The rod drives a crosshead from a crankpin in an oil-splashed pump at 1,500 rpm. It pushes with 6.55 kN; the return pull is small. Measure from the crankpin axis.

- Crankpin: 35.93 mm, 22.4 mm between cheeks, with 2 mm fillets at both.
- Crosshead pin: 11.94 mm, 100 mm ahead. The slot round it is 16.4 mm wide and 28 mm high, and ends 13 mm beyond the pin axis. The rod swings 8.6° each way.
- Cap: closes the rear half of the crankpin bore. Two M8 screws, 26 mm above and below the axis, come through it and reach 11 mm ahead of the axis. Its outer shoulders are 63.98 mm apart and rebated 2.8 mm, to be centred by your part.

Budget is tight, so avoid extra pieces. The quantity is 6,000 a year.

To avoid bushes, the rod itself is of bearing metal, forged, with 5° draft. At 6,000 a year the forging dies pay. The metal is the bearing brass CuZn37Mn3Al2PbSi, which forges well hot; phosphor bronze would crack in the dies. This brass needs hard pins to run on. The designers of the crankshaft and the crosshead pin are therefore asked to harden the running surfaces of both pins to at least 50 HRC, at the same finished sizes. The cap's designer is asked for the same brass, as rod and cap are bored together.

The big end is 22 mm wide, with 2 mm chamfers that clear the crankpin fillets. It bears on 36 x 18 mm at 10 MPa. The eye is 15 mm wide and 23 mm across, and bears on 12 x 15 mm at 36 MPa. The shank tapers from 20 to 15 mm in height and is 10 mm thick, so it carries about 45 MPa.

Two lips, 2.5 mm long and 64 mm apart, reach over the cap's shoulders and centre it with 0.02 mm of play. Both bores are finished with the cap bolted on.

Splash oil enters the eye by a 4 mm cross hole, which opens above and below, away from the loaded side. Bevels along the joint feed the big end.

CAD program (CadQuery, mm):

```python
"""Connecting rod, forged in bearing brass CuZn37Mn3Al2PbSi. The crankpin axis is Z; X points ahead to the crosshead pin, and Y up."""

import cadquery as cq

ROD_LENGTH = 100
M8 = (8, 1.25, 6.8)
BIG_END_D = 36
BIG_END_WIDTH = 22
PIN_FILLET = 2  # from each crankpin into its cheeks; the big ends are chamfered as much
RING_D = 49
BOLT_SPREAD = 26
BOLT_BOSS = 15
ROD_BOSS = 18
BOSS_SPAN = 71
REGISTER = 64
LIP = 2.5
EYE_OIL_HOLE = 4
OIL_WAY = 1
EYE_D, EYE_WIDTH, SHANK, SHANK_WIDTH = 23, 15, (20, 15), 10
FORGE_DRAFT = 5
FORGE_STOCK = 1
PIN_D = 12


def forged(outline, width):
    """An outline raised to a width, with draft on both sides of the parting and rounded edges."""
    return (
        outline.extrude(width / 2, taper=FORGE_DRAFT)
        .mirror("XY", union=True)
        .faces("|Z")
        .edges()
        .fillet(1)
    )


def big_end_forging(boss):
    """A solid big end with its two bolt bosses, on both sides of the joint. Machining leaves the +X half and the lips."""
    ring = cq.Workplane("XY").circle(RING_D / 2)
    bosses = (
        cq.Workplane("XY")
        .sketch()
        .rect(2 * boss + 3.5 * FORGE_STOCK, BOSS_SPAN)
        .vertices()
        .fillet(3)
        .finalize()
    )
    return forged(ring, BIG_END_WIDTH + 2 * FORGE_STOCK).union(forged(bosses, BOLT_BOSS))


def machine_big_end(forging, lip):
    envelope = (
        cq.Workplane("XY")
        .box(ROD_LENGTH + RING_D, 3 * RING_D, BIG_END_WIDTH, centered=(False, True, True))
        .translate((-lip, 0, 0))
    )
    r, z = BIG_END_D / 2, BIG_END_WIDTH / 2
    bore = (
        cq.Workplane("XZ")
        .polyline([
            (0, -z),
            (r + PIN_FILLET, -z),  # clear of the crankpin's fillets
            (r, -z + PIN_FILLET),
            (r, z - PIN_FILLET),
            (r + PIN_FILLET, z),
            (0, z),
        ])
        .close()
        .revolve(360, (0, 0, 0), (0, 1, 0))
    )
    oil_ways = (
        cq.Workplane("XY")
        .pushPoints([(0, -r), (0, r)])
        .polygon(4, 2 * OIL_WAY)
        .extrude(z, both=True)
    )
    return forging.intersect(envelope).cut(bore).cut(oil_ways)


def rod_forging():
    shank = (
        cq.Workplane("XY")
        .polyline([
            (0, -SHANK[0] / 2),
            (ROD_LENGTH, -SHANK[1] / 2),
            (ROD_LENGTH, SHANK[1] / 2),
            (0, SHANK[0] / 2),
        ])
        .close()
    )
    eye = cq.Workplane("XY").moveTo(ROD_LENGTH, 0).circle(EYE_D / 2)
    return (
        big_end_forging(ROD_BOSS)
        .union(forged(shank, SHANK_WIDTH))
        .union(forged(eye, EYE_WIDTH))
    )


register = (
    cq.Workplane("XY")
    .box(LIP, REGISTER, BIG_END_WIDTH)
    .translate((-LIP / 2, 0, 0))
)
pin_hole = (
    cq.Workplane("XY", origin=(ROD_LENGTH, 0, 0))
    .circle(PIN_D / 2)
    .extrude(EYE_WIDTH, both=True)
)
eye_oil_hole = (
    cq.Workplane("XZ", origin=(ROD_LENGTH, 0, 0))
    .circle(EYE_OIL_HOLE / 2)
    .extrude(EYE_D, both=True)
)
bolt_holes = (
    cq.Workplane("YZ")
    .pushPoints([(-BOLT_SPREAD, 0), (BOLT_SPREAD, 0)])
    .circle(M8[0] / 2)
    .extrude(ROD_LENGTH, both=True)
)

result = (
    machine_big_end(rod_forging(), LIP)
    .cut(register)
    .cut(pin_hole)
    .cut(eye_oil_hole)
    .cut(bolt_holes)
)
```
